Stop the wrapper's film carriage from coming down on a foot. I need the loose plate that hangs under its floor and works a switch when lifted.

Plan positions from the middle of the drive axle, x across and y outward:
- Floor outline to cover: (-308, 140), (-60, 140), (-60, 108), (60, 108), (60, 142), (186, 202), (186, 302), (10, 316), (-40, 316), (-110, 194), (-308, 166).
- Three 7.1 mm hanger posts slide in the floor at (-262, 155), (40, 298) and (100, 190). They are M5 self-clinching standoffs, pressed into the plate from below; a screw and washer on each rest on the floor's top.
- The switch's plunger bears down at (-40, 214) with 2 N and opens after 1 mm.

The plate hangs 14 mm below the floor. The lift runs on for 6 mm once the switch has opened. A touch of 10 N must lift the plate, yet it must drop back by itself. Ankles brush its edge. 150 machines a year, one each.

Weight decides this part. It must exceed nothing but the posts' friction to drop back, and stay under 8 N so that 10 N also lifts the plunger. In 3 mm aluminium 5052 the outline weighs 4.2 N, and the posts with their screws and washers 0.2 N, so about 6.5 N lifts plate and plunger together. The same sheet in steel would weigh 12 N and fail.

It is laser cut to the floor's outline, with rounded corners, so that it meets a foot wherever the floor would. It stays flat, with no folds that would use up the 14 mm of travel.

Three holes of 7.1 mm take the posts. They form a triangle round both the plate's centre of mass and the plunger, so it hangs level and presses on all three. Edges are broken by 0.3 mm for ankles, and it is powder coated after the posts are pressed in and capped, as powder in the holes would keep them out. Touched at its worst corner, the plate tilts and opens the switch after about 4 mm. With 6 mm of run-on, nearly 4 mm of travel is left, so the foot carries only the plate and the plunger.

CAD program (build123d, mm):

```python
"""Safety plate."""

from collections import namedtuple
from build123d import *

UP = (0, 0, 1)
DOWN = (0, 0, -1)
EDGE_BREAK = 0.3  # on the open cut edges of the sheet pieces that are too long to tumble
BACK_HALF = 54
BACK_Y = 142
CHEEK_STEP = (112, 238)
SPINDLE, GUIDE_POST, EXIT_POST = (136, 252), (-20, 300), (-294, 152)
SAFETY_T = 3
SAFETY_POSTS = [(-262, 155), (40, 298), (100, 190)]
SAFETY_POST_D = 7.1
Drilled = namedtuple("Drilled", "at along d depth tap pitch sink ream blind", defaults=(0, 0, 0, 0, False))


def plain(d, points, along, depth, ream=False):
    return [Drilled(p, along, d - ream * (0.5 if d > 13 else 0.2), depth, ream=d * ream) for p in points]


def drilled_to(h):
    """Where a blind hole's drill point begins."""
    return h.depth + (3 * h.pitch or 0.5)


def at(point=(0, 0, 0), way=UP, x_dir=None):
    return Location(Plane(point, x_dir=x_dir, z_dir=way))


def profile(*points):
    """A half section (radius, height) to revolve about Z."""
    with BuildSketch(Plane.XZ) as half:
        Polygon(*points)
    return half.sketch


def hole_form(h):
    r = (h.tap or h.ream or h.d) / 2
    mouth = [(0, 0), (h.sink / 2, 0), (r, r - h.sink / 2)] if h.sink else [(0, 0), (r, 0)]
    end = drilled_to(h)
    floor = [(h.d / 2, -h.depth), (h.d / 2, -end), (0, -end - 0.3 * h.d)] if h.blind else [(0, -h.depth)]
    with BuildPart() as form:
        revolve(profile(*mouth, (r, -h.depth), *floor), Axis.Z)
    return form.part


def drill(holes):
    add([at(h.at, -Vector(h.along)) * hole_form(h) for h in holes], mode=Mode.SUBTRACT)


def break_edges(edges, size):
    """A size of 0 leaves them square, as the laser cuts them."""
    if size:
        chamfer(edges, size)


def punch(points, d):
    with Locations(*points):
        Circle(d / 2, mode=Mode.SUBTRACT)


def outline(points, radius, mode=Mode.ADD):
    """A closed outline with rounded corners."""
    with BuildLine() as line:
        FilletPolyline(*points, radius=radius, close=True)
    add(Face(Wire(line.edges())), mode=mode)


SAFETY_HOLES = plain(SAFETY_POST_D, [(*p, SAFETY_T) for p in SAFETY_POSTS], DOWN, SAFETY_T)


def carriage_plate(t, boss, edge, openings=(), d=0):
    """The outline that the carriage's plates share: arms from its back to the spindle and to the two film rollers."""
    front, (sx, sy), (gx, gy), (ex, ey) = BACK_Y - 2, SPINDLE, GUIDE_POST, EXIT_POST
    with BuildSketch() as sketch:
        outline([(ex - 14, front), (-BACK_HALF - 6, front), (-BACK_HALF - 6, CHEEK_STEP[0] - 4), (BACK_HALF + 6, CHEEK_STEP[0] - 4), (BACK_HALF + 6, BACK_Y),
                 (sx + boss, sy - boss), (sx + boss, sy + boss), (gx + 30, gy + 16), (gx - 20, gy + 16), (-110, ey + 42), (ex - 14, ey + 14)],
                [10, 6, 6, 6, 10, boss, boss, 30, 16, 60, 10])
        for point in openings:
            punch([point], d)
    with BuildPart() as plate:
        extrude(sketch.sketch, t, dir=UP)
        break_edges(plate.edges().filter_by(Plane.XY), edge)
    return plate.part


edge = EDGE_BREAK

with BuildPart() as plate:
    add(carriage_plate(SAFETY_T, 50, edge))
    drill(SAFETY_HOLES)

result = plate.part
```
